The case sits on top of a leaning mast post, under a camera's pan unit, and keeps the unit's motor dry. Depths are from its top face; sideways positions are from the pan axis.

- The pan unit closes the top with four M4 screws at ±19 fore and aft, and at −24 and 42 sideways.
- Inside hang the motor, 28 in diameter and 67 deep, 28.5 to the side, and a slip ring, 26 in diameter over its flange and 18 deep, on the axis. Their leads need room to bend.
- The post, 20 in diameter, comes up at 14 to the side and ends at depth 84. It has an M5 cross thread at depth 92, reached from behind.
- A 12-pole socket faces down, 14 to the other side: 12 mm body, which reaches 10 up into the case and has its leads soldered to that end, four M3 screws on a 28 circle.
- The foot below leaves room to depth 125.
- The mast leans 10° forward, and condensation must drain.
- Yearly need 60.

Motor, post and socket fix the plan between them, so one milled block of 6061-T6 holds all three in line; sheet would need a separate clamp for the post.

The outside is 48 × 78 × 100 mm. At 48 mm, the M4 threads keep 3 mm to the edge. A single pocket of 31 × 66 mm, with 12 mm corners for a long cutter, takes motor and slip ring. The motor has 1.5 mm on each side.

The pocket is 78 mm deep, 11 more than the motor, and that space is for the leads. The floor below is 22 mm thick. A 20 mm bore enters it by 16 mm for the post, and 6 mm stays closed above. One screw from behind locks the post.

The socket's wires pass the floor through a 12.2 mm hole. The socket fills only the lower 10 mm of it. Left open, the 12 mm above would be a well that the drain doesn't reach, and condensation would stand there on the soldered joints. So the socket is soldered to its leads outside the case, and its back is potted in epoxy over the joints, 12 mm in diameter and 12 mm long, before it goes in. That fills the hole up to the floor. The 0.1 mm gap round the potting can still hold a film of water, but no bare joint lies in it. The joints can't be reached again, so a faulty socket is cut off and replaced. A 3.5 mm drain lies toward the front, where the lean makes the lowest corner.

CAD program (build123d, mm):

```python
"""Pan case. Holds the pan motor and slip ring; z = 0 is its top."""

import math
from build123d import *

DRAIN_D = 3.5
HEAD = (58, 78, 54)
HEAD_OFFSET = 9
MOTOR_PLATE_T = 3
HEAD_SCREWS = [(x, y) for x in (-19, 19) for y in (-24, 42)]
POST_Y = 14
POST_D = 20
POST_TOP = 85
PAN_CASE_L, PAN_UP, SOCKET_Y = 100, 172, -14
CLEAR = {3: 3.4, 4: 4.5, 5: 5.5, 6: 6.6, 8: 9}
X = Vector(1, 0, 0)
Z = Vector(0, 0, 1)


def polar(r, angle, about=(0, 0)):
    return (about[0] + r * math.cos(math.radians(angle)), about[1] + r * math.sin(math.radians(angle)))


def bolt_circle(d, count, start=0):
    return [polar(d / 2, start + 360 * k / count) for k in range(count)]


SOCKET_SCREWS = bolt_circle(28, 4, 45)


def holes(mouths, d, depth, way=Z, lead_in=0):
    """Holes from their mouths along way; a mouth given as (x, y) lies on z = 0."""
    planes = [Plane(Vector(mouth), z_dir=way) for mouth in mouths]
    add([Solid.make_cylinder(d / 2, depth, plane) for plane in planes], mode=Mode.SUBTRACT)
    if lead_in:
        add([Solid.make_cone(d / 2 + lead_in, d / 2, lead_in, plane) for plane in planes], mode=Mode.SUBTRACT)


def panel(size, radius, at=(0, 0)):
    with BuildSketch() as sketch:
        with Locations(at):
            RectangleRounded(size[0], size[1], radius)
    return sketch.sketch


seat = POST_TOP - (PAN_UP - MOTOR_PLATE_T - PAN_CASE_L)
with BuildPart() as part:
    extrude(panel((48, HEAD[1]), 4, (0, HEAD_OFFSET)), -PAN_CASE_L)
    extrude(panel((31, 66), 12, (0, 11)), -78, mode=Mode.SUBTRACT)
    holes(HEAD_SCREWS, 4, 12, -Z)
    holes([(0, POST_Y, -PAN_CASE_L)], POST_D, seat, Z, 0.5)
    holes([(0, SOCKET_Y, -PAN_CASE_L)], 12.2, PAN_CASE_L - 78)  # the socket's potted back fills it up to the floor
    holes([(-13.5, 5, -PAN_CASE_L)], DRAIN_D, PAN_CASE_L - 78)  # on the side to which the mast leans
    holes([(x, y + SOCKET_Y, -PAN_CASE_L) for x, y in SOCKET_SCREWS], 3, 8)
    holes([(24, POST_Y, seat - 8 - PAN_CASE_L)], CLEAR[5], 24, -X)

result = part.part
```
